- Holds the output shaft of a robot's track drive, so that track pull stays out of the reducer.
- Datum: the outer face of an 8 mm side plate with a 50.3 mm hole; distances are outward.
- Shaft: 20 mm, with 42 x 12 bearings at 0 to 12 and 24 to 36 mm. A 25 x 42 x 7 lip seal runs outside them.
- The reducer sits 10 mm behind the datum. Its 40 mm pilot, 4.5 mm high, must be centred on the shaft.
- Its four M5 cap screws have their heads on the plate, on a 70 mm circle at 45°, and must stay within reach.
- Four M5 holes in the plate, on the same circle at 0°, are free for fastening.
- The turning sprocket surrounds it: 84 mm bore from 4.5 to 42 mm out, then 58 mm bore to 49 mm.
- Load: 1,183 N across the shaft at 59 mm.
- Spray and mud; IP64. 300 a year.

Bearings, seal and circlip must share one axis, so I turn the housing from 6061-T6 bar and cut all their seats in one chucking. A single 42 mm bore, 47 mm long, takes both bearings and the seal. A circlip beyond the outer bearing holds the bearings in, and the seal is pressed in outside it.

The outer bearing carries 1,183 x 53 / 24 = 2.6 kN. The body round it is 54 mm across, so the wall is 6 mm and 2 mm stays free in the sprocket's bore. The flange is 80 mm, as wide as the 84 mm bore sensibly allows, and 9 mm thick. The tipping moment of 70 N m puts about 600 N on the most loaded M5 screw.

A 50 mm spigot locates in the plate, and a 40 mm recess in its end centres the reducer. Four notches in the flange leave the reducer's screws within reach, so they can be tightened after centring. An O-ring groove in the flange's face seals the joint.

CAD program (FreeCAD, mm):

```python
"""Drive housing. Its z is the distance from the robot's middle; the datum, the side plate's outer face, lies on z = 158."""

import math
import FreeCAD as App
import Part
from FreeCAD import Vector

CLEAR = {2.5: 2.9, 3: 3.4, 4: 4.5, 5: 5.5, 6: 6.6, 10: 11}  # clearance holes, ISO 273 medium
LEAD_IN = 0.5
HULL_Y = 150
PLATE_T = 8
PLATE_Y = HULL_Y + PLATE_T  # outer face
BEARING_6004 = (20, 27, 42, 12)
BEARING_YS = (158, 182)
HOUSING_FLANGE_D, HOUSING_FLANGE_T, HOUSING_SPIGOT_D, HOUSING_D, HOUSING_NOTCH = 80, 9, 50, 54, 9.5
HOUSING_START, HOUSING_END, HOUSING_THROAT = 149, 205, 36
HOUSING_CLIP = (44.5, 1.75, 4.1, 5.9, 2.5, 7.1)  # DIN 472 42 x 1.75
O_RING, O_RING_GROOVE = (53, 2), (2.8, 1.5)  # bore and cord; width and depth
SHAFT_STEP = 153
REDUCER_PILOT = 40
REDUCER_CIRCLE = 70
AXIS = Vector(0, 0, 1)


def step(point, heading, length):
    """The point that lies a length away; headings are degrees from +X toward +Y."""
    return (point[0] + length * math.cos(math.radians(heading)), point[1] + length * math.sin(math.radians(heading)))


def half_section(corners):
    """Half of a round piece's section, from (radius, height) corners."""
    points = [Vector(radius, 0, height) for radius, height in corners]
    return Part.Face(Part.makePolygon(points + points[:1]))


def circle_of(diameter, count, start=0):
    return [step((0, 0), start + k * 360 / count, diameter / 2) for k in range(count)]


CLIP_Y = BEARING_YS[1] + BEARING_6004[3]
HOUSING_HOLES = circle_of(REDUCER_CIRCLE, 4)
HOUSING_OUTSIDE = [(HOUSING_SPIGOT_D / 2 - LEAD_IN, HOUSING_START), (HOUSING_SPIGOT_D / 2, HOUSING_START + LEAD_IN), (HOUSING_SPIGOT_D / 2, PLATE_Y), (HOUSING_FLANGE_D / 2, PLATE_Y),
                   (HOUSING_FLANGE_D / 2, PLATE_Y + HOUSING_FLANGE_T), (HOUSING_D / 2, PLATE_Y + HOUSING_FLANGE_T), (HOUSING_D / 2, HOUSING_END - LEAD_IN), (HOUSING_D / 2 - LEAD_IN, HOUSING_END)]
HOUSING_BORE = [(BEARING_6004[2] / 2 + LEAD_IN, HOUSING_END), (BEARING_6004[2] / 2, HOUSING_END - 2 * LEAD_IN), (BEARING_6004[2] / 2, BEARING_YS[0]), (HOUSING_THROAT / 2, BEARING_YS[0])]
HOUSING_RECESS = [(HOUSING_THROAT / 2, SHAFT_STEP), (REDUCER_PILOT / 2, SHAFT_STEP), (REDUCER_PILOT / 2, HOUSING_START + LEAD_IN), (REDUCER_PILOT / 2 + LEAD_IN, HOUSING_START)]

housing = half_section([*HOUSING_OUTSIDE, *HOUSING_BORE, *HOUSING_RECESS]).revolve(Vector(0, 0, 0), AXIS, 360)
housing = housing.rotated(Vector(0, 0, 0), AXIS, 45)  # the flange's seam falls in a notch

housing = housing.cut(Part.makeCylinder(HOUSING_CLIP[0] / 2, HOUSING_CLIP[1] + 0.1, Vector(0, 0, CLIP_Y + 0.1)))

groove = Part.makeCylinder((sum(O_RING) + O_RING_GROOVE[0]) / 2, O_RING_GROOVE[1], Vector(0, 0, PLATE_Y))
groove = groove.cut(Part.makeCylinder((sum(O_RING) - O_RING_GROOVE[0]) / 2, O_RING_GROOVE[1], Vector(0, 0, PLATE_Y)))
housing = housing.cut(groove)

# its own holes, and notches for the heads of the reducer's screws
for x, y in HOUSING_HOLES:
    housing = housing.cut(Part.makeCylinder(CLEAR[5] / 2, HOUSING_END, Vector(x, y, 0)))

inner, outer, half = REDUCER_CIRCLE / 2, REDUCER_CIRCLE / 2 + HOUSING_NOTCH, HOUSING_NOTCH / 2
round_end = Part.Arc(Vector(inner, half, 0), Vector(inner - half, 0, 0), Vector(inner, -half, 0)).toShape()
sides = Part.makePolygon([Vector(inner, -half, 0), Vector(outer, -half, 0), Vector(outer, half, 0), Vector(inner, half, 0)])
notch = Part.Face(Part.Wire([round_end, *sides.Edges])).extrude(Vector(0, 0, HOUSING_END))
for k in range(4):
    housing = housing.cut(notch.rotated(Vector(0, 0, 0), AXIS, 45 + k * 90))

result = housing
Part.show(result)
```
